On top of a small flying toy, this piece looks like a motorcycle's tank, saddle and engine, and carries the rider. It sits in a hollow of the ABS canopy. With heights from the hollow's flat floor, which runs from y 7.6 to -9.6 mm, the front wall rises through (10.6, 5.9) to (12.3, 13.4), and the rear through (-18.3, 9.8) and (-22, 9.3) to (-25.2, 12.8). The floor is 1.25 mm thick, with 2.6 mm holes at y 4 and -5.5. The rider has a 3 mm peg at y -14.5, reaching down to 10.2 mm, below a seat face at 12.95 mm. Stay outside 30 mm of the rotor axes at (±35, 35) and (±36, -39). Owners will lift the aircraft out of its hull by the rider, with about 10 N. Every gram costs flight time. We build 100,000 a year.

Low mass calls for a thin shell. It is injection moulded in ABS, which cements to the canopy and takes the shape's detail. Walls are 1.0 mm, and the underside is open where it meets the hollow, whose profile it follows.

Two 2.4 mm pegs, 1.4 mm long, locate it in the floor's holes with 0.2 mm for cement. Behind their chamfered tips they give 1.1 mm of contact, about 17 mm² in all, so a 10 N pull shared evenly is 0.6 MPa. If the rider's peg takes it all, 9 mm behind the rear peg, the rear one bears 10 x 18.5 / 9.5 = 19.5 N, or 2.4 MPa, before the rim's cement is counted. Posts run from the pegs up to the roof and carry the pull there.

The rider's peg enters a 3.2 mm bore in a boss under the saddle. The top is raked 4° down toward the rear, which brings it just under the rider's seat face. The flanks are scooped to keep at least 31 mm from the rotor axes. Three steps in a recess on each side form the engine's fins. The recess's two end walls are up to 7 mm high, and upright they would drag in the mould. They lean 1°, inside and out, so that the recess widens upward.

The model, in build123d:

```python
"""Seat. The hollow's flat floor, from which the brief counts heights, lies at z = 47.6 here."""

import functools
import math
from build123d import *

SIDES = (-1, 1)
DRAFT = 1
WALL = 1.0
GLUE_GAP = 0.2  # on a diameter
FAR = 130  # beyond every piece
SEAM_Z = 37.5  # the level from which the flanks' scoops widen upward
FRONT_X, FRONT_Y = 35, 35  # front rotors
REAR_X, FOLD_Y = 36, -39  # rear rotors
SCALLOP_R = 30
CANOPY_DRAFT = 4
DASH_Z = 61.4
SADDLE_Z = 47.6
SADDLE = [(12.9, 70), (12.3, 61), (10.6, 53.5), (7.6, SADDLE_Z), (-9.6, SADDLE_Z), (-18.3, 57.4), (-22, 56.9), (-25.2, 60.4), (-26, 70)]  # y, z
SEAT_FLANK = [(16.7, 42), (16.2, 48.8), (12.6, 55.2), (9.0, 60.3), (4.5, 62.2)]  # x, z at the tank
SEAT_RAKE, SEAT_INSET, SEAT_ROUND = 4, 1.0, 1.6
ENGINE_Y, ENGINE_X, ENGINE_FINS = (-4.4, 3), 12.6, [(15.2, 49.4), (14.4, 50.9), (13.5, 52.2)]  # x, z of each fin's corner
SEAT_PEGS, PEG_D, PEG_L = [(0, 4), (0, -5.5)], 2.4, 1.4
RIDER_PEG_Y = -14.5
RIDER_PEG_D = 3
RIDER_PEG_Z = 57.8


def lean(height, angle=DRAFT):
    return height * math.tan(math.radians(angle))


def level(x, y, z0, z1):
    """The plane at z0 that faces z1."""
    return Plane((x, y, z0), x_dir=(1, 0, 0), z_dir=(0, 0, 1 if z1 > z0 else -1))


def post(x, y, z0, z1, d, angle=DRAFT):
    """A round boss or hole, d across at z0, narrowing toward z1."""
    plane, h = level(x, y, z0, z1), abs(z1 - z0)
    return Solid.make_cone(d / 2, d / 2 - lean(h, angle), h, plane) if angle else Solid.make_cylinder(d / 2, h, plane)


def pad(x0, x1, y0, y1, z0, z1, r=0, angle=DRAFT):
    """A block or pocket with this outline at z0, narrowing toward z1."""
    plane = level((x0 + x1) / 2, (y0 + y1) / 2, z0, z1)
    with BuildPart() as block:
        with BuildSketch(plane):
            RectangleRounded(abs(x1 - x0), abs(y1 - y0), r) if r else Rectangle(abs(x1 - x0), abs(y1 - y0))
        extrude(amount=abs(z1 - z0))
        if angle:
            draft(block.faces().sort_by(Axis.Z)[1:-1], plane, angle)
    return block.part


def prism(points, plane, half=FAR, inset=0):
    """A polygon drawn on the plane and run through it both ways."""
    with BuildPart() as bar:
        with BuildSketch(plane):
            with BuildLine():
                Polyline(*points, close=True)
            make_face()
            if inset:
                offset(amount=-inset, kind=Kind.INTERSECTION)
        extrude(amount=half, both=True)
    return bar.part


def both_halves(points):
    """A right-hand run of points, followed by its mirror image."""
    return [*points, *((-x, v) for x, v in reversed(points) if x)]


def creases(shape, angle):
    """The edges at which two faces meet at more than the angle."""
    normals = {}
    for face in shape.faces():
        for edge in face.edges():
            normals.setdefault(edge, []).append(face.normal_at(edge @ 0.5))
    return ShapeList(e for e, n in normals.items() if len(n) == 2 and n[0].get_angle(n[1]) > angle)


def scallops(r0, z0, z1, angle):
    """What the four ducts take out of the body: radius r0 at z0, less toward z1."""
    return [pad(side * (x - r0), side * FAR, y - way * r0, way * FAR, z0, z1, r0, angle)
            for side in SIDES for x, y, way in ((FRONT_X, FRONT_Y, 1), (REAR_X, FOLD_Y, -1))]


@functools.cache
def seat_body(inset=0.0):
    """Tank and seat, or with an inset the room under them."""
    pivot = Axis((0, SADDLE[1][0], SADDLE_Z), (1, 0, 0))
    with BuildPart() as body:
        add(prism(both_halves(SEAT_FLANK), Plane.XZ, 50, inset).rotate(pivot, SEAT_RAKE))
        if not inset:
            fillet([e for e in creases(body.part, 15) if e.length > 90 and (e @ 0.5).Z > SADDLE_Z + 3], SEAT_ROUND)
        add(scallops(SCALLOP_R + SEAT_INSET + inset + lean(30, CANOPY_DRAFT), SEAM_Z + 30, SEAM_Z, CANOPY_DRAFT), mode=Mode.SUBTRACT)
        for side in SIDES:  # engine bay, with the cylinder's fins as steps
            steps, x_before = [], SEAT_FLANK[0][0] + 2
            for x, z in ENGINE_FINS:
                steps += [(x + 0.05, steps[-1][1] if steps else SADDLE_Z - 8), (x, z)]
            outline = [(x_before, SADDLE_Z - 8), *steps, (ENGINE_X, steps[-1][1]), (ENGINE_X - 0.2, DASH_Z + 5), (x_before, DASH_Z + 5)]
            foot = lean(8) - inset  # the end walls lean with the mould's pull, and stand at ENGINE_Y on the hollow's floor
            ends = pad(-FAR, FAR, ENGINE_Y[0] + foot, ENGINE_Y[1] - foot, SADDLE_Z - 8, DASH_Z + 5, angle=-DRAFT)
            add(prism([(side * x, z) for x, z in outline], Plane.XZ, inset=-inset) & ends, mode=Mode.SUBTRACT)
    return body.part


def rider_socket():
    return post(0, RIDER_PEG_Y, DASH_Z + 2, RIDER_PEG_Z - 0.3, RIDER_PEG_D + GLUE_GAP, 0)


with BuildPart() as seat:
    add(seat_body())
    add(seat_body(WALL), mode=Mode.SUBTRACT)
    add(prism(SADDLE, Plane.YZ), mode=Mode.INTERSECT)
    for x, y in SEAT_PEGS:
        add(post(x, y, SADDLE_Z, DASH_Z + 2, PEG_D + 0.5, -0.6) & seat_body(WALL / 2))
        add(post(x, y, SADDLE_Z, SADDLE_Z - PEG_L + 0.3, PEG_D, 0))
        add(post(x, y, SADDLE_Z - PEG_L + 0.3, SADDLE_Z - PEG_L, PEG_D, 45))
    add(post(0, RIDER_PEG_Y, RIDER_PEG_Z, DASH_Z, RIDER_PEG_D + 2 * WALL, -1) & seat_body(WALL / 2))
    add(rider_socket(), mode=Mode.SUBTRACT)

result = seat.part
```
